This cover encloses a serving robot's front and flanks. 4,000 a year; white, wiped daily. From the axle's middle at floor level, in mm, front negative:

- Styled surface: half-width 191 at height 190, 176 at 760; front at x -214 and -192.
- It ends at x 0 against a rear collar, whose 3.5 mm tongues lap inside at heights 209-242 and 306-346; below at 203-206; above on a line from (-125, 1055) to (-35, 965).
- A separate panel fills the front above 370, back to x -158.
- Behind, the edge of a liner, and below 494 that of a deck, meets the flanks, at x -47 (height 500) and -75 (820). Hands press there.
- Screws from behind: brackets at x -126, y ±146, heights 545, 680, 825; and x -178, y ±72, height 250.
- Window pane 112 x 74 x 1.5, flat, its front at x -204.5, centred at height 268, a camera behind.
- Side ports, 106 x 60, centred at x 0, height 274.
- A shoe pushes with 50 N below 300.

A large, curved, white cover with fixings inside suits injection-moulded ABS, and 4,000 a year pays for the mould. Walls are 3 mm.

Every boss points to the rear, the way its screw comes, so one core forms the whole inside and draws out that way. There are eight bosses, 7.5 mm across, with cored pilots for 3.5 mm tapping screws.

The panel's opening leaves two tall flanks joined only at the bottom. A runner across the opening feeds both, and a router trims it off. Six of the screws hold the flanks at three heights.

Five level ribs in each flank, 1.2 mm thick and 4 mm high, end just ahead of the edges of liner and deck and back them when a hand presses there.

At the rear seam, rebates take the collar's tongues, so the shell's edge can't be pushed in past the collar's. They don't stop the collar's edge from being pushed in. The pane lies in a bed with 0.5 mm round it, on a ledge about 8 mm wide. As it is flat and the front is curved, its face is sunk about 3 mm at the sides and 9 mm in the middle. Inside corners are rounded, 1.5 mm round the window and 0.8 mm at ribs and bosses, to avoid cracks.

CAD program (build123d, mm):

```python
"""Front shell."""

import math
from functools import cache
from build123d import *

WALL = 3  # moulded covers
SEAM = 0.4  # gap between two covers
LAP = 3.5
COLLAR_LAPS = [(209, 242), (306, 346)]
CORNER_R, ROOT_R, SEAT_R = 1.5, 0.8, 0.5  # inside corners of mouldings: between walls; at ribs and bosses; in laps and seats
SHUT_DRAFT = 3.5
SPAN = 300  # cuts across the robot reach this far to each side
HULL = [
    (-214, 190, 6, 190, 191, 2.1, 3),
    (-213, 330, 6, 330, 188, 2.4, 3),
    (-199, 470, 6, 470, 183, 2.8, 3),
    (-191, 620, 6, 620, 179, 3.2, 3),
    (-192, 760, 6, 750, 176, 3.55, 3),
    (-198, 880, 6, 845, 171, 3.75, 3),
    (-209, 965, 7, 890, 164, 3.75, 3),
    (-217, 1040, 10, 918, 160, 3.7, 4),
    (-168, 1088, 14, 938, 158, 3.7, 5),
    (-90, 1087, 20, 953, 156, 3.6, 9),
    (-20, 1084, 28, 965, 152, 3.15, 7),
    (40, 1082, 40, 976, 145, 2.6, 4),
    (95, 1080, 54, 984, 136, 2.2, 3),
    (122, 1069, 64, 987, 127, 2.05, 2),
    (133, 1045, 72, 985, 118, 2, 1),
]
CREST_H, CREST_X, CREST_RUN, CREST_HALF = 21, -46, 36, 160  # the hump across the top of the head
BAY_EDGE = [(150, 1065), (98, 1060), (61, 1054), (25, 1044), (-8, 1030), (-33, 1012), (-54, 985), (-65, 955), (-73, 890), (-75, 820), (-74, 760), (-70, 690),
            (-63, 620), (-56, 560), (-47, 500), (-37, 440), (-28, 400), (-17, 374), (2, 357), (26, 347), (60, 338), (120, 324), (220, 301)]
PANEL_EDGE = [(-240, 370), (-205, 377), (-183, 391), (-167, 420), (-160, 470), (-158, 560), (-157, 700), (-158, 800), (-159, 880), (-157, 930), (-151, 960),
              (-140, 985), (-123, 1010), (-103, 1034), (-84, 1058), (-62, 1087), (-30, 1130)]
PANEL_LEDGE, PANEL_LEDGE_DEPTH = [(-240, 364), (-203, 371), (-179, 387), (-163, 420), (-161, 470)], 1.2  # a step in the shell round the panel's lower end
HEAD_SEAM = [(-125, 1055), (-35, 965)]
SHELL_HEM = [(-240, 203), (0, 206)]
PORT_Z = 274
PORT_L = 106
PORT_H = 60
PORT_R = 23
APRON_WINDOW, APRON_WINDOW_Z, APRON_WINDOW_X = (112, 74), 268, -203
BAND_END_Z = 880  # where the liner's flat edge band runs out
SHELL_RIBS_Z, SHELL_RIB_H = (470, 510, 620, 740, 860), 4  # they back the edges of liner and deck
BOSS_D, PILOT_D = 7.5, 2.8  # for 3.5 mm tapping screws
POST_X = -145
CROSSBAR_Z = (545, 680, 825)
EAR_X = -126
EAR_Y = 146
APRON_X = -178
APRON_BOSS = (72, 250)
SIDES = (-1, 1)


def facing(at, way, x_dir=None):
    """A plane through a point, with its normal along way."""
    return Plane(at, x_dir=x_dir or ((1, 0, 0) if abs(way[0]) < 1e-9 else (0, 1, 0)), z_dir=way)


def looking(x, z, tilt):
    """A plane on the centre line that looks forward and tilt degrees up; its y points up."""
    return Plane((x, 0, z), x_dir=(0, -1, 0), z_dir=(-math.cos(math.radians(tilt)), 0, math.sin(math.radians(tilt))))


APRON = looking(APRON_WINDOW_X, APRON_WINDOW_Z, 0)


def ease(t):
    t = min(max(t, 0), 1)
    return t * t * (3 - 2 * t)


def between(rows, s):
    """The row at station s (2.5 is halfway from the third row to the fourth), on curves that never overshoot."""
    k = min(max(int(s), 0), len(rows) - 2)
    step = lambda i: math.dist(rows[i][:2], rows[i + 1][:2])
    rate = lambda i: [(b - a) / step(i) for a, b in zip(rows[i], rows[i + 1])]
    slope = lambda i: [2 * p * q / (p + q) if p * q > 0 else 0 for p, q in zip(rate(max(i - 1, 0)), rate(min(i, len(rows) - 2)))]
    t, h = s - k, step(k)
    return [(1 + 2 * t) * (1 - t) ** 2 * a + t * (1 - t) ** 2 * h * p + t * t * (3 - 2 * t) * b + t * t * (t - 1) * h * q
            for a, b, p, q in zip(rows[k], rows[k + 1], slope(k), slope(k + 1))]


def stations(rows):
    return [k + i / row[-1] for k, row in enumerate(rows) for i in range(row[-1])]


def oval(angle, n):
    """A point of the unit oval of fullness n: 2 is a circle, 3 is full."""
    c, s = math.cos(math.radians(angle)), math.sin(math.radians(angle))
    k = (abs(c) ** n + abs(s) ** n) ** (-1 / n)
    return c * k, s * k


def sunk(surface, s, t, inset):
    """The point that lies inset under a surface."""
    along, over = surface(s + 0.02, t) - surface(s - 0.02, t), surface(s, t + 0.02) - surface(s, t - 0.02)
    return surface(s, t) + along.cross(over).normalized() * inset


def hull_point(s, angle):
    crown_x, crown_z, base_x, base_z, half, n, _ = between(HULL, s)
    side, rise = oval(angle, n)
    x, z = base_x + (crown_x - base_x) * rise, base_z + (crown_z - base_z) * rise
    y = (half - WALL * rise) * side
    run = CREST_RUN * (1 + 4 * (y / CREST_HALF) ** 6)
    return Vector(x, y, z + CREST_H * max(1 - (y / CREST_HALF) ** 8, 0) ** 2 * ease(1 - (x - CREST_X) / run) * ease((z - 970) / 90))


@cache
def hull(inset=0):
    """The body that this shell, the front panel and the cover above the head's seam are cut from."""
    sections, all_stations = [], stations(HULL)
    for s in all_stations:
        at = lambda a: sunk(hull_point, s, a, inset)
        if s in (all_stations[0], all_stations[-1]):  # the end sections stay flat
            foot = hull_point(s, 0)
            normal = (hull_point(s, 90) - foot).cross(Vector(0, 1, 0)).normalized()
            at = lambda a: (p := sunk(hull_point, s, a, inset)) - normal * (p - foot).dot(normal)
        arches = []
        for start, end in ((0, 56), (56, 124), (124, 180)):  # right flank, crown, left flank
            step = (end - start) / 7
            ways = [(at(a + 0.05) - at(a - 0.05)) * step * 10 for a in (start, end)]
            arches.append(Edge.make_spline([at(start + i * step) for i in range(8)], ways, parameters=list(range(8)), scale=False))
        sections.append(Wire([*arches, Edge.make_line(at(180), at(0))]))
    return Solid.make_loft(sections)


def across(curve, rest, shift=0, parts=1):
    """A side profile run right across the robot: a smooth curve, moved shift to its left, closed by the corners in rest."""
    edge = Edge.make_spline([Vector(x, -SPAN, z) for x, z in curve])
    count = 1 if len(curve) == 2 else 4 * len(curve) // parts
    edges = []
    for part in range(parts):
        spots = [(part + i / count) / parts for i in range(count + 1)]
        points = [edge @ t + (edge % t).cross(Vector(0, 1, 0)) * shift for t in spots]
        edges.append(Edge.make_spline(points, [edge % spots[0], edge % spots[-1]]) if count > 1 else Edge.make_line(*points))
    way = [edges[-1] @ 1, *(Vector(x, -SPAN, z) for x, z in rest), edges[0] @ 0]
    return Solid.extrude(Face(Wire([*edges, *(Edge.make_line(a, b) for a, b in zip(way, way[1:]))])), (0, 2 * SPAN, 0))


def slab(points):
    """A side profile of straight lines, run right across the robot."""
    return across(points[:2], points[2:])


def peg(plane, d, length, draft=0.5):
    """A round boss or core pin: d across on the plane, growing by the draft along its normal."""
    return Solid.make_cone(d / 2, d / 2 + length * math.tan(math.radians(draft)), length, plane) if draft else Solid.make_cylinder(d / 2, length, plane)


def pad(plane, width, height, radius, length, draft=2):
    """A rounded rectangle on the plane, growing by the draft along its normal."""
    grow = max(length * math.tan(math.radians(draft)), 0)
    with BuildPart() as part:
        with BuildSketch(Plane(plane.offset(length).origin, plane.x_dir, -plane.z_dir) if grow else plane):
            RectangleRounded(width + 2 * grow, height + 2 * grow, radius + grow)
        extrude(amount=length, taper=abs(draft))
    return part.part


def reach(body, plane):
    """How far it is from a plane's origin, along its normal, to the surface of a body."""
    hits = [(p - plane.origin).dot(plane.z_dir) for p, _ in body.find_intersection_points(Axis(plane.origin, plane.z_dir))]
    return min(d for d in hits if d > 0)


def inside_corners(part, where=lambda middle: True, least=50):
    """The edges at which a piece's faces turn inward by more than least degrees; where chooses among them by their middles."""
    met, sharp = {}, ShapeList()
    for face in part.faces():
        for edge in face.edges():
            if edge in met and where(edge @ 0.5):
                sides = [(face.normal_at(edge @ t), met[edge].normal_at(edge @ t), edge % t) for t in (0.3, 0.7)]
                if any(here.get_angle(there) > least and here.cross(there).dot(run) < 0 for here, there, run in sides):
                    sharp.append(edge)
            met[edge] = face
    return sharp


def bosses(room, seats):
    """Screw bosses from their seats to the wall of a room."""
    return [peg(seat, BOSS_D, reach(room, seat) + 12) for seat in seats]


def pilots(room, seats):
    """Their holes, cored down to the wall."""
    return [peg(seat.offset(-1), PILOT_D + 0.1, reach(room, seat), -0.5) for seat in seats]


@cache
def bay(shift=0):
    """The open side of the robot."""
    return across(BAY_EDGE, [(SPAN, BAY_EDGE[-1][1] - 5), (SPAN, BAY_EDGE[0][1] + 5)], -shift)


@cache
def panel_field(shift=0):
    """Where the black front panel is."""
    return across(PANEL_EDGE, [(-SPAN, 1200), (-SPAN, PANEL_EDGE[0][1] - 5)], -shift, 6)


def head_field(shift=0):
    """What lies above the seam across the head."""
    return across(HEAD_SEAM, [(SPAN, 900), (SPAN, 1200), (HEAD_SEAM[0][0], 1200)], -shift)


def under_shell():
    return slab([*SHELL_HEM, (0, 0), (SHELL_HEM[0][0], 0)])


def beyond(x, way):
    """All that lies behind (way 1) or ahead of (way -1) x."""
    return slab([(x, -100), (x, 1300), (way * 2 * SPAN, 1300), (way * 2 * SPAN, -100)])


def laps(stretches, front_room, play=0):
    """The tongues of a rear cover or, with play, their rebates in the front one. front_room(inset) is the body of that cover"""
    x = -LAP - play
    with BuildPart() as tongues:
        add([slab([(x, low - play + 0.1), (1, low - play), (1, high + play), (x, high + play - 0.1)]) for low, high in stretches])
        add(front_room((WALL + SEAM / 2 - play) / 2), mode=Mode.INTERSECT)
    return tongues.part


def at_lap(point):
    return abs(point.X) < 2 * LAP


def port_notch(shift=0):
    """The opening for the side ports, half in the front shell and half in the collar."""
    x, z = PORT_L / 2 - 3 + shift, PORT_H / 2 - 3 + shift
    with BuildPart() as notch:
        with BuildSketch(Plane.XZ.shift_origin((0, 0, PORT_Z))) as outline:
            Polygon((-x, 0.5 - z), (0, -z - 0.5), (x, 0.5 - z), (x, z - 0.5), (0, z + 0.5), (-x, z - 0.5), align=None)
            fillet([v for v in outline.vertices() if abs(v.X) > 1], PORT_R - 4)
        extrude(amount=SPAN, both=True)
    return notch.part


@cache
def rim_bay(inset=0):
    """The open side as far up as the liner has a flat edge band; the band stands 1 proud of the shells."""
    edge = [p for p in BAY_EDGE if p[1] < BAND_END_Z + 20]
    return across(edge, [(SPAN, edge[-1][1] - 5 - inset), (SPAN, edge[0][1] + 20 + inset)], 1 - inset)


def apron_recess():
    """The bed of the front window, and the hole that the camera looks through."""
    wide, high = APRON_WINDOW
    with BuildPart() as recess:
        add([pad(APRON, wide + 2 * SEAT_R, high + 2 * SEAT_R, 12 + SEAT_R, 20), pad(APRON.offset(-2 * WALL), wide - 16, high - 16, 6, 3 * WALL, SHUT_DRAFT)])
    return recess.part


def panel_ledge():
    with BuildPart() as ledge:
        add(across(PANEL_LEDGE, [(-SPAN, PANEL_LEDGE[-1][1] + 5), (-SPAN, PANEL_LEDGE[0][1] - 5)]))
        add(hull(PANEL_LEDGE_DEPTH), mode=Mode.SUBTRACT)
    return ledge.part


def shell_ribs():
    """Level ribs inside the flanks, which end just ahead of the edges of liner and deck"""
    ribs = []
    for z in SHELL_RIBS_Z:
        x = POST_X + reach(rim_bay(WALL + SEAM), facing((POST_X, 0, z), (1, 0, 0)))
        y = reach(hull(WALL), facing((x, 0, z), (0, 1, 0)))
        ribs += [pad(facing((x, s * y, z), (-1, 0, 0)), 2 * SHELL_RIB_H, 1.2, 0.3, 55, 0.55) for s in SIDES]
    return ribs


seats = [facing((EAR_X, s * EAR_Y, z), (-1, 0, 0)) for z in CROSSBAR_Z for s in SIDES]
seats += [facing((APRON_X, s * APRON_BOSS[0], APRON_BOSS[1]), (-1, 0, 0)) for s in SIDES]
wide, high = APRON_WINDOW
with BuildPart() as shell:
    add(hull())
    for cut in (bay(), head_field(SEAM / 2), beyond(-SEAM / 2, 1), under_shell(), panel_field(SEAM), panel_ledge(), laps(COLLAR_LAPS, hull, SEAM)):
        add(cut, mode=Mode.SUBTRACT)
    with BuildPart(mode=Mode.SUBTRACT):  # the room inside, less the bosses and ribs
        add(hull(WALL))
        add([*bosses(hull(WALL), seats), *shell_ribs(), pad(APRON.offset(-WALL), wide + 2 * WALL, high + 2 * WALL, 12 + WALL, 20)], mode=Mode.SUBTRACT)
    fillet(inside_corners(shell.part, lambda p: abs(p.Y) < wide / 2 + 2 * WALL and p.Z < PANEL_LEDGE[0][1]), CORNER_R)
    fillet(inside_corners(shell.part, lambda p: not at_lap(p)), ROOT_R)
    add([port_notch(), apron_recess()], mode=Mode.SUBTRACT)
    fillet(inside_corners(shell.part), SEAT_R)
    add(pilots(hull(WALL), seats), mode=Mode.SUBTRACT)

result = shell.part
```
